- End stop for a robot's shoulder, one on each side of the base; 1200 a year.
- Heights are from the base's top face. The arm's underside passes at 17 mm.
- A steel pin under the arm brings a urethane ring, 32 mm across, at 5 to 17 mm, and below it a steel lip, 28 mm across, at 2.5 to 5 mm. After 2 mm of squeeze the lip strikes too.
- Seat: a milled pocket 10 mm deep and 40.1 mm long, open to the base's side, its inner corners of 10 mm radius. Two M8 threads, 20 mm apart, 20 deep, lie 10 mm from its inner wall.
- Crash load about 32 kN, level, toward the pocket's inner corner.

A 32 kN blow on a small area calls for solid steel. I mill the block from C45 flat bar and powder coat it, except where it enters the pocket.

It is 40 x 20 mm with fully round ends. They fit the pocket's 10 mm corners with 0.05 mm of play, while the screws have 0.5 mm in their 9 mm holes. The casting therefore takes the push before the screws can be sheared.

The block is 26 mm high: 10 in the pocket and 16 above it, 1 mm under the passing arm. That covers 11 of the ring's 12 mm.

The M8 heads must be sunk, and a 14 mm counterbore leaves only 3 mm of wall at the round end. I stop it at 8.5 mm depth, 2.5 mm above the band that the steel lip strikes. There the wall is 5.5 mm.

The part in build123d (millimetres):

```python
"""Stop block. z runs up from its underside, which lies 10 mm below the base's top face."""

from functools import cache
from math import radians, tan
from typing import NamedTuple
from build123d import *

UP = (0, 0, 1)
DOWN = (0, 0, -1)
CUT = Mode.SUBTRACT
PITCH, FINE_PITCH = {3: 0.5, 4: 0.7, 5: 0.8, 6: 1, 8: 1.25}, 1
CLEAR = {3: 3.4, 4: 4.5, 5: 5.5, 6: 6.6, 8: 9}


class Holes(NamedTuple):
    """A pattern of like holes: plain (through), flat (counterbore), sunk, tapped (blind), nut (tapped through) or reamed (blind)."""

    at: list
    way: tuple
    d: float
    depth: float
    kind: str = "plain"
    fine: bool = False

    def pitch(self):
        return FINE_PITCH if self.fine else PITCH.get(self.d, 0)

    def places(self, lift=0):
        out = -Vector(self.way)
        return [Plane(Vector(p) + out * lift, z_dir=out).location for p in self.at]

    def threads(self):
        return [thread(self.d, p, Vector(p) + Vector(self.way) * self.depth, pitch=self.pitch()) for p in self.at]


def holes(spots, z, way, d, depth, kind="plain", fine=False):
    return Holes([(x, y, z) for x, y in spots], way, d, depth, kind, fine)


def thread(d, start, end, male=False, pitch=None):
    return {"male": male, "d": d, "pitch": pitch or PITCH[d], "from": list(start), "to": list(end)}


STOP_SPAN = 20
STOP_W = 20
STOP_H = 26
STOP_SPOTS = [(-STOP_SPAN / 2, 0), (STOP_SPAN / 2, 0)]
STOP_HOLES, STOP_SEATS = holes(STOP_SPOTS, STOP_H, DOWN, CLEAR[8], STOP_H), holes(STOP_SPOTS, STOP_H, DOWN, 14, 8.5, "flat")
SUNK_HEAD = 9.1


def outline(points, rounds=None):
    """A sketch through points; rounds gives the radius at some of them, by their number."""
    with BuildSketch() as sketch:
        with BuildLine():
            Polyline(*points, close=True)
        make_face()
        for k, radius in (rounds or {}).items():
            fillet(sketch.vertices().sort_by_distance((*points[k], 0))[0], radius)
    face = sketch.face()
    return Sketch([face if face.normal_at().Z > 0 else -face])


def turned(section, at=(0, 0), mode=Mode.ADD):
    revolve(Pos(*at) * (Plane.XZ * outline(section)), Axis((*at, 0), UP), mode=mode)


def drilled_depth(pattern):
    return pattern.depth + {"tapped": 3 * pattern.pitch(), "reamed": 1}[pattern.kind]


def core_d(pattern):
    return pattern.d - {"tapped": pattern.pitch(), "nut": pattern.pitch(), "reamed": 0.2, "dowel": 0.2}.get(pattern.kind, 0)


def hole_shape(pattern):
    r, depth = pattern.d / 2, pattern.depth
    section = [(0, 0), (r, 0), (r, -depth), (0, -depth)]
    if pattern.kind in ("tapped", "reamed"):
        core, bottom = core_d(pattern) / 2, drilled_depth(pattern)
        section[3:] = [(core, -depth), (core, -bottom), (0, -bottom - core / tan(radians(59)))]
    if pattern.kind == "sunk":
        section[1:2] = [(SUNK_HEAD / 2, 0), (r, r - SUNK_HEAD / 2)]
    with BuildPart() as hole:
        turned(section)
    return hole.part


def drill(*patterns):
    for pattern in patterns:
        shape = hole_shape(pattern)
        with Locations(*pattern.places()):
            add(shape, mode=CUT)


def stop_outline():
    with BuildSketch() as sketch:
        SlotCenterToCenter(STOP_SPAN, STOP_W)
    return sketch.sketch


@cache
def make_stop_block():
    with BuildPart() as stop:
        extrude(stop_outline(), STOP_H)
        drill(STOP_HOLES, STOP_SEATS)
    return stop.part


result = make_stop_block()
```
